This compound gear carries the drive from the top of a servo's gear room to the bottom. It is lowered onto a fixed 1.0 mm pin with its wheel uppermost. Datum: the wheel's top face, z downward; sizes in mm.

A 10-tooth pinion, module 0.2, 25 degrees, shift 0.25, drives it from 4.2 away between z 0 and 1.65, with 11 N at stall and a ratio of 3.2. It drives a 23-tooth wheel, module 0.3, shift -0.3, 4.65 away, between z 5.8 and 8.1, with 27 N and a ratio of 2.875. A fixed boss round the pin, 2.5 across, comes down to z 1.5. The gear stands on a small ring at z 8.15. It runs at up to 755 rpm, greased, in damp air. We need 60,000 a year.

The two meshes lie more than 4 mm apart, so a solid hub joins them, tapering from 4.3 mm at the wheel to 3.35 mm at the pinion. It supports the pinion's teeth at their end and keeps the long bore stiff.

The wheel has 32 teeth and a 1.4 mm face. The pinion has 8 teeth and is 2.55 mm long, a little more than the wheel it drives. The fixed boss enters a recess 2.8 mm across and 1.6 mm deep, which leaves 0.1 mm between the boss and the recess's floor and lets the pin be held close to the upper mesh.

The 27 N on eight module 0.3 teeth calls for PA6-GF30, moulded from a central gate. The bore is then drilled and reamed to 1.03 mm. It has a lead-in at both ends, because the pinion's end goes over the pin first.

CAD program (CadQuery, mm):

```python
"""Third gear; z runs down from the wheel's top face. It is fitted with its wheel on top, round the fixed boss of its pin, so its pinion's end has a lead-in too."""

import math
import cadquery as cq

PIN_LEAD_IN = 0.1
HEAD_H = 0.65
NOTCH_WALL = 0.45  # the servo case's floor over the notches for its screw heads
STAGES = [
    # module, pinion's teeth, wheel's teeth, pinion's shift in modules, backlash, face width
    (0.2, 9, 21, 0.3, 0.03, 0.6),
    (0.2, 9, 33, 0.3, 0.03, 0.8),
    (0.2, 10, 32, 0.25, 0.03, 1.4),
    (0.3, 8, 23, 0.3, 0.025, 2.3),
    (0.35, 8, 21, 0.2, 0.02, 4.15),
]
PRESSURE_ANGLE, ADDENDUM, DEDENDUM, ROOT_GAP = 25, 0.95, 1.08, 0.035
WHEEL_GAP, TIP_GAP, THRUST_GAP, END_PLAY, BORE_PLAY = 0.15, 0.1, 0.05, 0.1, 0.03
HUB_D = 4.3
HUB_RECESS_D = 2.8
HUB_RECESS_H = 1.6
FACES = [face for *_, face in STAGES]
MOTOR_L = 12
STEP_Z = HEAD_H + NOTCH_WALL
MOTOR_Z = STEP_Z + THRUST_GAP
DECK_Z = MOTOR_Z + MOTOR_L
LONG_PIN_D = 1.0
SOCKET_FLOOR = 0.35
PIN_B_SEAT = 1.15
LONG_PIN_Z = DECK_Z + SOCKET_FLOOR
FIRST_Z = LONG_PIN_Z + PIN_B_SEAT + THRUST_GAP
SECOND_Z = FIRST_Z + FACES[0] + WHEEL_GAP + THRUST_GAP
FOURTH_Z = SECOND_Z + FACES[1] + WHEEL_GAP + THRUST_GAP
OUTPUT_Z = FOURTH_Z + FACES[3] + WHEEL_GAP
THIRD_Z = OUTPUT_Z + FACES[4] + END_PLAY
TRAIN_TOP = THIRD_Z + FACES[2]


def polar(radius, angle):
    return radius * math.cos(math.radians(angle)), radius * math.sin(math.radians(angle))


def pinion_radius(stage):
    """Over the tips of that stage's pinion."""
    module, teeth, _, shift, *_ = STAGES[stage]
    return module * (teeth / 2 + ADDENDUM + shift)


def gear_outline(module, teeth, shift, backlash, dedendum, first):
    """Involute spur teeth, the first one centred on the angle first; each root is one arc, tangent to both flanks."""
    alpha = math.radians(PRESSURE_ANGLE)
    pitch_r = module * teeth / 2
    base_r, tip_r, root_r = pitch_r * math.cos(alpha), pitch_r + module * (ADDENDUM + shift), pitch_r + module * shift - dedendum
    thickness = module * (math.pi / 2 + 2 * shift * math.tan(alpha)) - backlash / 2
    half_tooth = thickness / (2 * pitch_r) + math.tan(alpha) - alpha
    half_gap = math.pi / teeth - half_tooth

    def flank(roll, side, middle):
        return polar(base_r * math.hypot(1, roll), middle + side * math.degrees(half_tooth - roll + math.atan(roll)))

    def root_depth(roll):
        """The radius that a root arc reaches if it leaves the flank at that roll angle."""
        return base_r * (1 / math.cos(roll + half_gap) - math.tan(roll + half_gap) + roll)

    end = math.sqrt((tip_r / base_r) ** 2 - 1)
    start = min((end * k / 1000 for k in range(20, 1000)), key=lambda roll: abs(root_depth(roll) - root_r))
    rolls = [start + (end - start) * k / 5 for k in range(6)]
    outline = cq.Workplane("XY").moveTo(*flank(start, -1, first))
    for k in range(teeth):
        middle = first + k * 360 / teeth
        outline = (
            outline.spline([flank(roll, -1, middle) for roll in rolls[1:]], includeCurrent=True)
            .threePointArc(polar(tip_r, middle), flank(end, 1, middle))
            .spline([flank(roll, 1, middle) for roll in rolls[-2::-1]], includeCurrent=True)
            .threePointArc(polar(root_r, middle + 180 / teeth), flank(start, -1, middle + 360 / teeth))
        )
    return outline.close()


def pinion_outline(stage):
    """A tooth lies on the line of centres."""
    module, teeth, _, shift, backlash, _ = STAGES[stage]
    return gear_outline(module, teeth, shift, backlash, module * DEDENDUM, 0)


def wheel_outline(stage):
    """A gap lies on the line of centres."""
    module, _, teeth, shift, backlash, _ = STAGES[stage]
    return gear_outline(module, teeth, -shift, backlash, module * ADDENDUM + ROOT_GAP, 180 + 180 / teeth)


def compound_gear(stage, length, pin_d):
    """The wheel of that stage at z = 0 and the next stage's pinion, on a reamed bore; between them lies a hub with a recess for a pin's boss."""
    wheel_h = FACES[stage]
    pinion_z = length - FACES[stage + 1] - WHEEL_GAP - END_PLAY
    bore_r = (pin_d + BORE_PLAY) / 2
    wheel = wheel_outline(stage).extrude(wheel_h)
    pinion = pinion_outline(stage + 1).extrude(length - pinion_z).translate((0, 0, pinion_z))
    hub = (
        cq.Workplane("XZ")
        .polyline([
            (0, wheel_h),
            (HUB_D / 2, wheel_h),
            (pinion_radius(stage + 1) + TIP_GAP, pinion_z),
            (0, pinion_z),
        ])
        .close()
        .revolve(360, (0, 0), (0, 1))
    )
    bore = (
        cq.Workplane("XZ")
        .polyline([
            (0, 0),
            (HUB_RECESS_D / 2, 0),
            (HUB_RECESS_D / 2, HUB_RECESS_H),
            (bore_r + PIN_LEAD_IN, HUB_RECESS_H),
            (bore_r, HUB_RECESS_H + PIN_LEAD_IN),
            (bore_r, length - PIN_LEAD_IN),
            (bore_r + PIN_LEAD_IN, length),
            (0, length),
        ])
        .close()
        .revolve(360, (0, 0), (0, 1))
    )
    return wheel.union(hub).union(pinion).cut(bore)


result = compound_gear(2, TRAIN_TOP - FOURTH_Z, LONG_PIN_D)
```
